- Carries the bell and propeller of a small outrunner motor; 1,200 are needed a year.
- Heights are from the lower bearing's lower face.
- Bearings: bore 4 mm, at 0 to 4 and 7.2 to 11.2 mm, pressed into the housing. The shaft must pull out of them by hand.
- A 4 x 1 mm O-ring on top of the upper bearing is to be squeezed to 0.8 mm, as preload.
- Bell hub: aluminium 6061-T6, 8 mm across at its foot, bore 5.00 mm, 12.8 to 16.9 mm, fixed for good.
- Propeller hub: bore 5 mm, 16.9 to 24.1 mm. Above it sits an M5 lock nut 6.6 mm high, with its nylon ring at the top.
- An M2 screw with a washer under the lower bearing keeps the rotor in.
- 18 N of upward pull at up to 20,000 rpm, and knocks on the propeller. Damp grass and dust.

Two fits pull in opposite directions: loose in the bearings, tight in the bell. I turn the shaft from 420 stainless, which hardens and resists damp, then grind journal and bell seat in one holding so that they share an axis.

The journal is 3.992 mm, a sliding fit in the 4 mm bearings. The bell seat is 5.012 mm, a light press in the 5.00 mm bore. A seat of 5.04 mm would be too heavy a press: 0.04 mm asks about 440 MPa of hoop stress from the 8 mm aluminium hub, which yields at about 275 MPa. The 0.012 mm asks about 130 MPa and, at a friction of 0.15, still grips with some 480 N. Between them a 6 mm collar, 0.8 mm thick, does two jobs: its top stops the bell, and its underside sits 0.8 mm above the bearing and squeezes the O-ring.

Above the bell the shaft drops to 4.96 mm, so propellers slide on. The M5 thread starts 1.9 mm below the top of the propeller's hub, so the nut clamps before it runs out of thread. It ends 0.8 mm above the nut, which puts full thread through the nylon.

The foot is tapped M2, 5 mm deep. In a hard crash the 4 mm journal just under the collar is the weak place.

The model, in build123d:

```python
"""Shaft. Its z = 0 lies 0.3 mm below the brief's datum, the lower bearing's lower face."""

import math
from build123d import *

BEARING_BORE = 4
LOWER_BEARING_Z = 0.3
CAP_HUB_Z = 13.1
SEAT_Z = 17.2
SHAFT_D, JOURNAL_D, COLLAR_D, COLLAR_Z = 5, BEARING_BORE - 0.008, 6, 12.3  # the journal is g6 and slides in both bearings
SHAFT_PRESS = 0.012  # on the diameter; 0.04 would make the bell's aluminium hub yield
SHAFT_PLAY = 0.04
SHAFT_PITCH = 0.8
SHAFT_TAP_DEPTH, SHAFT_DRILL_DEPTH = 5, 6.5  # M2
EDGE = 0.3  # lead-in chamfers
HUB_H = 7.2
NUT_H = 6.6
SHAFT_TOP = SEAT_Z + HUB_H + NUT_H + SHAFT_PITCH  # the thread runs right through the nylon ring in the nut's crown


def outline(corners):
    """A polygon through corners (x, y, radius), each rounded by its radius."""
    area = sum(a[0] * b[1] - b[0] * a[1] for a, b in zip(corners, corners[1:] + corners[:1]))
    with BuildSketch() as sketch:
        Polygon(*[c[:2] for c in (corners if area > 0 else corners[::-1])], align=None)
        for x, y, radius in corners:
            if radius:
                fillet(sketch.vertices().sort_by_distance((x, y, 0))[0], radius)
    return sketch.sketch


def turned(points):
    """The half section through points (radius, z), ready to revolve about Z."""
    return Plane.XZ * outline([(*p, 0)[:3] for p in points])


def drilled(d, depth):
    """The last two points in the half section of a blind hole from z = 0 upward: its drill point."""
    return [(d / 2, depth), (0, depth + d / 2 / math.tan(math.radians(59)))]


journal, seat, plain = JOURNAL_D / 2, (SHAFT_D + SHAFT_PRESS) / 2, (SHAFT_D - SHAFT_PLAY) / 2
hole = [(1 + 0.2, 0), (1, 0.2), (1, SHAFT_TAP_DEPTH), (0.8, SHAFT_TAP_DEPTH), *drilled(1.6, SHAFT_DRILL_DEPTH)]
with BuildPart() as shaft:
    revolve(turned([
        *[(r, LOWER_BEARING_Z + z) for r, z in hole[::-1]], (journal - EDGE, LOWER_BEARING_Z), (journal, LOWER_BEARING_Z + EDGE),
        (journal, COLLAR_Z), (COLLAR_D / 2, COLLAR_Z), (COLLAR_D / 2, CAP_HUB_Z), (seat, CAP_HUB_Z), (seat, SEAT_Z - EDGE), (plain, SEAT_Z),
        (plain, SHAFT_TOP - 0.6), (plain - 0.6, SHAFT_TOP), (0, SHAFT_TOP)]), Axis.Z)

result = shaft.part
```
